A drone's V-tail steers with a moving surface along its trailing edge; this is the starboard one. Datum: the hinge line, x aft, y outward from the fuselage's axis, in mm.

- The opening in the fixed tail runs from y 71 to 333.
- The tail is 10.8 thick at the hinge inboard and 10.2 outboard. Its trailing edge lies 44 behind the hinge and is 1 thick.
- Surface and 3 mm carbon rod turn as one in three bushes. The rod must be free to keep its length as the surface warms.
- The middle bush's support, 7 across, stands at y 200 to 204.
- A 3 thick metal horn fits at y 189.5, from 9 to 23 behind the hinge, and hangs below.
- Swing: 25 degrees each way.
- Hinge torque: about 0.05 N m.
- Low mass behind the hinge delays flutter.
- 60 a year.

Keeping mass off the trailing edge decides most of this part. It is a hollow shell of sintered PA12 with a 0.8 mm skin and five ribs, which needs no mould at 60 a year.

The nose is round about the hinge, so the gap to the fixed tail stays even through the swing. The surface runs from y 72 to 332 and has 1 mm free at each end.

Both end ribs are reamed to 3.03 mm and guide the rod closely; between them the bore is 3.3 mm. Adhesive goes in through one 2.5 mm port, at the second rib alone. The rod then turns with the surface, yet the nylon can grow along it.

A slot 5 mm wide clears the middle support through the 25 degrees each way. The rib there is 9 mm thick, to make up for the slot. The horn's pocket opens underneath, with nearly 2 mm of solid nylon round it to bond to.

The part in CadQuery (millimetres):

```python
"""Right ruddervator.
x runs aft from the drone's nose, so the brief's hinge line lies at x 1025, z 0; y is as in the brief, and z points to the tail's upper side."""

import math
import cadquery as cq

FIT = 0.3  # play of what slides or is bonded into a sintered seat
TRAILING_EDGE = 1
THIN_SKIN = 0.8
TAIL_ROOT, TAIL_TIP, TAIL_ROUND = 60, 396, 322  # along the panel; where the tip's rounding begins
TAIL_LE, TAIL_TE, TAIL_SWEEP, TAIL_RAKE, TAIL_THICKNESS = 893, 1069, 0.15, 58, 0.11
RUDDER_Y = (72, 332)
RUDDER_X = 1025
HINGE_D = 3
FLAP_GAP = 0.6
KNUCKLE_D, KNUCKLE_W, KNUCKLE_SWING = 7, 4, 26  # the third bearing, in the middle of each hinge
HINGE_REAMED = HINGE_D + 0.03
FLAP_RIBS, GLUE_PORT = (5, 8, KNUCKLE_W + 5, 2, 5), 2.5  # the rod is bonded in the second rib alone, through a port underneath
SERVO_AHEAD = 36
LINK_Y = 3.5
RUDDER_SERVO = (RUDDER_X - SERVO_AHEAD, 186, 0)
HORN_TAB = (9, 23)
HORN_T = 3


def foil_point(shape, share, side):
    """x and z on a symmetric NACA four-digit section, at a share of its chord, above (1) or below (-1)."""
    le, chord, thickness = shape
    s = share
    half = 5 * thickness * (0.2969 * math.sqrt(s) - 0.126 * s - 0.3516 * s**2 + 0.2843 * s**3 - 0.1036 * s**4)
    return le + s * chord, side * (chord * half + s * TRAILING_EDGE / 2)


def tail_shape(y):
    t = max(y - TAIL_ROUND, 0) / (TAIL_TIP + 0.5 - TAIL_ROUND)
    rake = 1 - math.sqrt(1 - t * t)
    le = TAIL_LE + TAIL_SWEEP * (y - TAIL_ROOT) + TAIL_RAKE * rake
    return le, TAIL_TE - le, TAIL_THICKNESS * (1 - 0.55 * rake)


def flap_foil(y, inset=0.0, last=1.0):
    """A control surface's section: the aerofoil behind the hinge, with a round nose."""
    shape = tail_shape(y)
    first = (RUDDER_X - shape[0]) / shape[1]

    def side_points(side):
        points = [foil_point(shape, first + (last - first) * k / 4, side) for k in range(5)]
        return [cq.Vector(x, y, z - side * inset * 1.02) for x, z in points]

    def curve(points):
        return cq.Edge.makeSpline(points, parameters=[0, 1, 2, 3, 4])

    top, low = side_points(1), side_points(-1)
    nose = cq.Vector(top[0].x - top[0].z, y, 0)
    return cq.Wire.assembleEdges([
        curve(top),
        cq.Edge.makeLine(top[-1], low[-1]),
        curve(low[::-1]),
        cq.Edge.makeThreePointArc(low[0], nose, top[0]),
    ])


def flap(y0, y1, inset=0.0, last=1.0):
    return cq.Workplane(obj=cq.Solid.makeLoft([flap_foil(y, inset, last) for y in (y0, y1)]))


def across(y):
    """The plane across the span at y, with its origin on the hinge line: it sketches x and z, and faces to port."""
    return cq.Workplane("XZ", origin=(RUDDER_X, y, 0))


def make_right_ruddervator():
    """A hollow flap that is fast on its hinge rod, with five ribs and slots for knuckle and horn."""
    y0, y1 = RUDDER_Y
    middle = (y0 + y1) / 2
    ribs = [y0 + 1 + k * (y1 - y0 - 2) / 4 for k in range(5)]
    horn = cq.Workplane("XY", origin=(RUDDER_X + sum(HORN_TAB) / 2, RUDDER_SERVO[1] + LINK_Y, 0))
    horn_length = HORN_TAB[1] - HORN_TAB[0]

    room = flap(y0 - 1, y1 + 1, THIN_SKIN, 0.94)
    for y, thick in zip(ribs, FLAP_RIBS):
        rib = across(y).rect(140, 30).pushPoints([(10, 0)]).slot2D(9, 4.2).extrude(thick / 2, both=True)
        room = room.cut(rib)
    room = room.cut(horn.box(horn_length + 4, HORN_T + 4, 30))

    rod = across(middle).circle(HINGE_REAMED / 2).extrude((y1 - y0 + 2) / 2, both=True)
    rod_play = across(middle).circle((HINGE_D + FIT) / 2).extrude((y1 - y0 - 2 * FLAP_RIBS[0]) / 2, both=True)
    port = cq.Workplane("XY", origin=(RUDDER_X, ribs[1], 0)).circle(GLUE_PORT / 2).extrude(-15)

    knuckle_d = KNUCKLE_D + 2 * FLAP_GAP
    knuckle = (
        across(middle)
        .center(-10, 0)
        .slot2D(20 + knuckle_d, knuckle_d)
        .extrude(KNUCKLE_W / 2 + 0.5, both=True)
    )
    hinge_line = (RUDDER_X, 0, 0), (RUDDER_X, 1, 0)
    knuckle_room = knuckle.rotate(*hinge_line, KNUCKLE_SWING).union(knuckle.rotate(*hinge_line, -KNUCKLE_SWING))

    return (
        flap(y0, y1)
        .cut(room)
        .cut(rod)
        .cut(rod_play)
        .cut(port)
        .cut(knuckle_room)
        .cut(horn.rect(horn_length + FIT, HORN_T + FIT).extrude(-12))
    )


result = make_right_ruddervator()
```
